Under a hoist's roller chain there is an open gap, 34 mm wide, between the chassis plate and an outer cover. It must be shut from below and at both ends, against fingers and grit.

From the winch shaft's axis, forward and up, in mm:

- The chain reaches 82 below and 82 forward. Round the motor's pinion it reaches 203 to the rear.
- The chassis plate has M6 threads at (-84, -70) and (1, -70).
- A nut on the plate at (49, -104) reaches up to -94.
- A bearing housing of radius 46 surrounds the shaft.
- A flange of the outer cover ends at -232.
- The outer cover's lower edge lies at -80. From +53 it slopes down, to -89 at +96.
- A spacer of 18 mm diameter joins plate and cover at (-231, 13), so it reaches forward to -222.
- Three M8 bolt heads, 5.3 high, stand on the plate at (-210, -62), (-165, -62) and (-120, -62).
- A separate top cover lies at +90 and needs support at both ends.
- No load but a hand's push. Wet mortar nearby.
- 300 a year.

A folded trough does it in one piece: a floor, two upright ends and one ear. I cut it from 1.5 mm S235 sheet, bend it and zinc plate it.

The floor lies 90 mm below the shaft. That is about 6 mm under the chain and clear above the nut. It is 33 mm wide overall, which leaves 1 mm sideways to the outer cover. The ends stand at -221 and +96, clear of the chain and of the cover's flange. The rear one passes between the spacer, 1 mm off, and a bolt head, 2 mm off. They are 180 mm high, so the top cover rests on their edges.

The ear lies against the chassis plate, with two 6.6 mm holes for the threads. It is 297 mm long and stops 10 mm short of both ends, so no two bends meet at a corner and no relief cuts are needed. From -104 forward it rises 30 mm, below the bearing housing. Behind that it rises only 18 mm, to -72, and so passes 2.5 mm under the bolt heads.

A plain trough would leave three weak places. The first is still there, so the gap is not yet shut:

- The outer cover ends 8.5 mm above the floor, and through that slot a fingertip reaches the chain. The floor can't rise to meet the cover, because the chain is in the way. So I ask the cover's designer to bring its edge down to -92 along the whole tray, from -221 to +96. It then hides the floor's edge, 1 mm away. Until that is done the slot stays open, and the chain must not run.
- Beyond the ear, floor and ends stand 3 mm off the chassis plate, and all along they stand 1 mm off the outer cover. That stops fingers but not grit, so a bead of sealant closes both slits at assembly. It is neutral silicone, since the kind that gives off acetic acid attacks zinc. The outer bead is laid on the tray's edges just before the cover goes on, and is renewed whenever the cover comes off.
- An ear just long enough for its two screws, from -104 to +21, would leave the front end 75 mm beyond it on a flat floor of 30 x 1.5 mm, which yields at 235 x 11.25 / 75 = 35 N. The rear end would stand 117 mm beyond it and yield at 235 x 11.25 / 117 = 23 N. A hand pushes harder. So the ear runs on to +86 in front and to -211 at the rear. With the rear end 137 mm from the nearer screw, an ear of 18 x 1.5 mm alone still takes 235 x 81 / 137 = 139 N. The last 10 mm of flat floor takes 235 x 11.25 / 10 = 264 N. The upright ends remain weak: pushed forward or back at its top, one yields at its foot at 235 x 11.25 / 180 = 15 N, unless the sealant along its sides holds it. That is untested, so push on both ends by hand once the sealant of the first machine has set.

The part in FreeCAD (millimetres):

```python
"""Chain tray. Shuts the gap under the winch chain; x = 0 on the chassis plate, and the winch shaft's axis is at y = -121, z = 300."""

import math

import FreeCAD as App
import Part
from FreeCAD import Vector

RIGHT, LEFT, FRONT, BACK, UP = Vector(1, 0, 0), Vector(-1, 0, 0), Vector(0, 1, 0), Vector(0, -1, 0), Vector(0, 0, 1)
CLEAR = {3: 3.4, 4: 4.5, 5: 5.5, 6: 6.6, 8: 9, 10: 11, 12: 13, 16: 18}  # clearance holes, to ISO 273 up to M12
HALF = 325
SIDE_T = 3
SIDE_IN = HALF - SIDE_T
CHASSIS_IN, CHASSIS_T = 282, 6
CHASSIS_OUT = CHASSIS_IN + CHASSIS_T
SPACER_L = SIDE_IN - CHASSIS_OUT
TRAY_T, TRAY_Y, TRAY_Z, TRAY_END, TRAY_EAR, TRAY_SCREWS = 1.5, (-342, -25), 210, 180, ((-332, -225, 18), (-225, -35, 30)), ((-205, 230), (-120, 230))


def flange_section(corner, out, up, t, leg, radius=None):
    """A square bend, of inside radius t if none is given, and its leg. The sheet runs along out to the outside corner, then turns along up."""
    r = t + (radius or t)

    def point(a, b):
        return corner + out * a + up * b

    def bend(bend_r):
        d = bend_r * math.sqrt(0.5)
        return point(-r + d, r - d)

    edges = [Part.Arc(point(-r, 0), bend(r), point(0, r)).toShape()]
    edges += Part.makePolygon([point(0, r), point(0, leg), point(-t, leg), point(-t, r)]).Edges
    edges.append(Part.Arc(point(-t, r), bend(r - t), point(-r, t)).toShape())
    edges.append(Part.LineSegment(point(-r, t), point(-r, 0)).toShape())
    return Part.Face(Part.Wire(edges))


t, (rear, front) = TRAY_T, TRAY_Y
left, right = 2 * t, SPACER_L - 1  # sealant closes the slits on both sides
tray = Part.makeBox(right - left, front - rear - 4 * t, t, Vector(left, rear + 2 * t, TRAY_Z))
flanges = []
for y, way in ((rear, BACK), (front, FRONT)):
    flanges.append(flange_section(Vector(left, y, TRAY_Z), way, UP, t, TRAY_END).extrude(RIGHT * (right - left)))
for ear_rear, ear_front, ear in TRAY_EAR:  # low at the rear, to pass under the bolt heads
    flanges.append(flange_section(Vector(0, ear_rear, TRAY_Z), LEFT, UP, t, ear).extrude(FRONT * (ear_front - ear_rear)))
tray = tray.multiFuse(flanges).removeSplitter()
for y, z in TRAY_SCREWS:
    tray = tray.cut(Part.makeCylinder(CLEAR[6] / 2, 3 * t, Vector(-t, y, z), RIGHT))

result = tray
Part.show(result)
```
